A blue 5 mm lamp shines from a toy robot's chest and needs a glowing window in front of it. The window sits in an oval recess of 21.7 × 13.1 mm, 1.6 mm deep, whose floor is a ledge about 1.25 mm wide round an open middle. The lamp's tip is 5.7 mm behind the ledge. A child's thumb may press on the window with 30 N, and it must not come out. The yearly need is 100,000.

The window must pass light, look like a coloured gem when the lamp is off and survive a thumb. Tinted PC does all three and is tougher than clear acrylic. It is injection moulded in a polished cavity.

The oval is 21.6 × 13 mm, which leaves 0.05 mm a side for cement. It is 1.9 mm thick, so it stands 0.3 mm proud of the recess and catches the light. Its front edge is rounded by 1.2 mm, which leaves a straight rim of 0.7 mm; the gate goes there, hidden in the recess.

Taking the thumb's load on a strip 10 mm wide across the 10.6 mm opening, the stress is 30 × 10.6/4 ÷ (10 × 1.9²/6) = 13 MPa, far below what PC bears. The thumb presses the lens onto its ledge, so the cement only has to keep it from falling out.

The model, in build123d:

```python
"""Chest lens."""

from functools import cache
from build123d import *

ORIGIN = (0, 0)
LENS_W = 21.6
LENS_H = 13
LENS_RISE = 1.6


def oval(width, height, at=ORIGIN, inset=0):
    """An oval of four arcs."""
    a, b = max(width, height) / 2, min(width, height) / 2
    small = 1.2 * b * b / a if a > 1.25 * b else 0.85 * b
    large = ((a - small) ** 2 + b * b - small * small) / (2 * (b - small))
    way = Vector(a - small, large - b).normalized()
    u, v = a - small + way.X * (small - inset), way.Y * (small - inset)
    a, b = a - inset, b - inset
    arcs = [((u, -v), (a, 0), (u, v)), ((u, v), (0, b), (-u, v)), ((-u, v), (-a, 0), (-u, -v)), ((-u, -v), (0, -b), (u, -v))]
    turn = (lambda p: p) if width > height else (lambda p: (-p[1], p[0]))
    return Face(Wire([Edge.make_three_point_arc(*(Vector(*at) + Vector(*turn(p)) for p in arc)) for arc in arcs]))


@cache
def make_chest_lens():
    with BuildPart() as lens:
        extrude(oval(LENS_W, LENS_H), LENS_RISE + 0.3)
        fillet(lens.edges().group_by(Axis.Z)[-1], LENS_RISE - 0.4)
    return lens.part


result = make_chest_lens()
```
